Please design the insulating tube of a vacuum switch bottle, 20,000 a year. It separates two live metal caps, holds a vacuum for life and carries a metal vapour shield inside.

Take the lower end face as z = 0. The caps are cups of 0.8 mm sheet that stand on edge on your end faces: 59 mm outside diameter at z = 0 and 60 mm at z = 94. Each needs flat land on both sides for a braze fillet. The shield enters from z = 0. It is 48 mm across up to z = 43, tapers at 45° to 40 mm at z = 47, and goes on at 40 mm. You hold it on that taper; it weighs about 50 g.

The whole stack is brazed with silver-copper, AgCu28, at about 830 °C. In service the tube sees indoor air, 7.2 kV, and 60 kV impulses. Stay within 70 mm diameter.

The tube must insulate, stay tight and survive 830 °C, so it is alumina, pressed isostatically and fired. The ends and the shield's seat are ground afterwards, because firing shrinkage is too loose for brazing. The end faces and both flanks of the rib are then metallised with molybdenum-manganese and nickel-plated, because silver-copper does not wet bare alumina.

The bore is 52 mm, 2 mm clear of the shield all round. With 61.5 mm outside, the plain wall is 4.75 mm. After 0.2 mm edge chamfers, the 60 mm cap has 0.55 mm of land outside and 3 mm inside; the 59 mm cap has about 1 mm and 2.5 mm.

A rib at mid-length narrows the bore to 42 mm, which lets the 40 mm part of the shield through and stops its taper. The flanks are at 45° to match, and the crest is 2 mm wide. Because the rib is central and symmetrical, the tube can go in either way up. Glaze on the outside keeps the 94 mm surface path easy to clean.

The part in build123d (millimetres):

```python
"""Envelope. Alumina tube, alike at both ends. stock is what grinding takes off the ends and the rib's flanks."""

from build123d import *

ENVELOPE_D, ENVELOPE_L, ENVELOPE_EDGE = 61.5, 94, 0.2
ENVELOPE_BORE = 52
RIB_BORE, RIB_CREST = 42, 2  # seat of the vapour shield, flanks at 45 degrees
stock = 0

middle, crest, flank = ENVELOPE_L / 2, RIB_CREST / 2 + stock, (ENVELOPE_BORE - RIB_BORE) / 2
with BuildPart() as envelope:
    with BuildSketch(Plane.XY.offset(-stock)):
        Circle(ENVELOPE_D / 2)
        Circle(ENVELOPE_BORE / 2, mode=Mode.SUBTRACT)
    extrude(amount=ENVELOPE_L + 2 * stock)
    chamfer(envelope.edges().filter_by(GeomType.CIRCLE), ENVELOPE_EDGE + stock)
    with BuildSketch(Plane.XZ):
        Polygon((RIB_BORE / 2, middle + crest), (RIB_BORE / 2, middle - crest),
                (ENVELOPE_BORE / 2, middle - crest - flank), (ENVELOPE_BORE / 2, middle + crest + flank), align=None)
    revolve(axis=Axis.Z)

result = envelope.part
```
